A floor-standing reactor of 49 kg needs a foot along its front and another along its rear, 2,000 a year in all. Measure from the cabinet floor and from the vertical steel face that the foot is bolted to.

That face is 250 mm long and runs from 9 to 45 mm above the floor. Three M8 bolts come out of it 22.5 mm up, at 0 and ±107 mm along its length, each in an insulating tube of 10 mm outside diameter. Two M10 floor bolts stand 28 mm out from the face, at ±112.5 mm; allow them a few millimetres of error in and out.

Live copper hangs from 61 mm above the floor, so stay at least 6 mm below it. The foot also forms part of the earth path, and an earth stud and a link will be welded to it.

One bent angle does both jobs: an upright against the core and a flange on the floor. I choose S235, which takes the stud and the link by welding. It is laser-cut, bent and painted, with the earth faces masked.

The upright is 45 mm high, so it presses on the whole clamped face and stays 16 mm below the live copper. Its 10.5 mm holes pass the insulating tubes. Each foot carries about 240 N, which is little for 3 mm plate.

The floor slots are 12 x 20 mm, long side outward, and give an M10 bolt 5 mm either way. They start 18 mm from the heel. The bend, with an inside radius of 3 mm, ends at 6 mm, so bending doesn't pull the slots out of shape. The 50 mm flange leaves 12 mm of steel beyond them.

The model, in FreeCAD:

```python
"""Foot."""

import math

import FreeCAD as App
import Part
from FreeCAD import Vector

PITCH = 107
LIMB_W = 36
STACK = 70
YOKE_L = 2 * PITCH + LIMB_W
CORE_Z = 9
BOTTOM_YOKE_H = 36
LIMB_Z = CORE_Z + BOTTOM_YOKE_H
PULL_T = 2
FRAME_Y = STACK / 2 + PULL_T
FOOT_T, FOOT_FLANGE, FOOT_H = 3, 50, LIMB_Z
MOUNT_X, MOUNT_Y = 225, 130  # centres of the four floor bolts M10
FOOT_SLOT_L, FOOT_SLOT_W, FOOT_SLOT_Y = 20, 12, MOUNT_Y / 2 - FRAME_Y
LOW_BOLT_Z = FOOT_H / 2
BOLT_HOLE = 10.5  # passes the sleeve


def bent_angle(width, flange, upright, thickness):
    """Heel on the x axis, flange along y, upright along z."""
    x = -width / 2
    radius = 2 * thickness  # a radius that the brake can bend
    inner_mid = radius - thickness * math.sqrt(0.5)
    outer_mid = radius - radius * math.sqrt(0.5)

    inner_bend = Part.Arc(
        Vector(x, radius, thickness),
        Vector(x, inner_mid, inner_mid),
        Vector(x, thickness, radius),
    ).toShape()
    outer_bend = Part.Arc(
        Vector(x, 0, radius),
        Vector(x, outer_mid, outer_mid),
        Vector(x, radius, 0),
    ).toShape()
    flange_edges = Part.makePolygon([
        Vector(x, radius, 0),
        Vector(x, flange, 0),
        Vector(x, flange, thickness),
        Vector(x, radius, thickness),
    ]).Edges
    upright_edges = Part.makePolygon([
        Vector(x, thickness, radius),
        Vector(x, thickness, upright),
        Vector(x, 0, upright),
        Vector(x, 0, radius),
    ]).Edges

    section = Part.Wire(flange_edges + [inner_bend] + upright_edges + [outer_bend])
    return Part.Face(section).extrude(Vector(width, 0, 0))


def slot(x, y, length, width, height):
    """Upright slot cutter, long along y, standing on z = 0."""
    r = width / 2
    low, high = y - length / 2 + r, y + length / 2 - r
    outline = Part.Wire([
        Part.LineSegment(Vector(x + r, low, 0), Vector(x + r, high, 0)).toShape(),
        Part.Arc(Vector(x + r, high, 0), Vector(x, high + r, 0), Vector(x - r, high, 0)).toShape(),
        Part.LineSegment(Vector(x - r, high, 0), Vector(x - r, low, 0)).toShape(),
        Part.Arc(Vector(x - r, low, 0), Vector(x, low - r, 0), Vector(x + r, low, 0)).toShape(),
    ])
    return Part.Face(outline).extrude(Vector(0, 0, height))


part = bent_angle(YOKE_L, FOOT_FLANGE, FOOT_H, FOOT_T)
for x in (-MOUNT_X / 2, MOUNT_X / 2):
    part = part.cut(slot(x, FOOT_SLOT_Y, FOOT_SLOT_L, FOOT_SLOT_W, FOOT_T))
for x in (-PITCH, 0, PITCH):
    part = part.cut(Part.makeCylinder(BOLT_HOLE / 2, FOOT_T, Vector(x, 0, LOW_BOLT_Z), Vector(0, 1, 0)))

result = part
Part.show(result)
```
